A drone's propeller is held down by four M3 cap screws, on a 23 mm circle about the rotor axis. The propeller is pressed phenolic, and lift pulls it up against the screw heads with up to 95 N. We need something between heads and hub that spreads this load.

The hub's top is flat out to 36 mm diameter. In its middle is a 10 mm hole with the end of a hollow motor shaft, 1 mm below the top. Rain must not run into that shaft. Screw heads are 5.5 mm across. The screws are 16 mm long, the hub is 9 mm thick, and at least 4 mm of thread must engage below it.

Quantity: 1,600 a year.

One disc under all four heads does both jobs. Four loose washers would spread the load less and leave the shaft open.

The disc is 34 mm across, inside the hub's 36 mm flat, and reaches 2.75 mm beyond the screw heads. It has four 3.4 mm holes and none in the middle, so it covers the hollow shaft. The shaft ends below the hub's top, so the disc can stay flat.

Each screw sees about 24 N of lift. At 2 mm thick the disc is stiff enough to share that out, and the screws keep 16 − 9 − 2 = 5 mm of thread. It is laser-cut from 5052 sheet and needs no bending or machining.

The part in build123d (millimetres):

```python
"""Propeller washer. It also keeps rain out of the hollow shaft."""

import math
from build123d import *

M3_CLEAR = 3.4
BELL_HUB_D = 32
PROP_PCD = 23
PROP_WASHER = 2


def sin(degrees):
    return math.sin(math.radians(degrees))


def cos(degrees):
    return math.cos(math.radians(degrees))


def ring_points(diameter, count, start=45):
    return [(diameter / 2 * cos(start + 360 * k / count), diameter / 2 * sin(start + 360 * k / count)) for k in range(count)]


with BuildPart() as washer:
    with BuildSketch():
        Circle(BELL_HUB_D / 2 + 1)
        with Locations(ring_points(PROP_PCD, 4)):
            Circle(M3_CLEAR / 2, mode=Mode.SUBTRACT)
    extrude(amount=PROP_WASHER)

result = washer.part
```
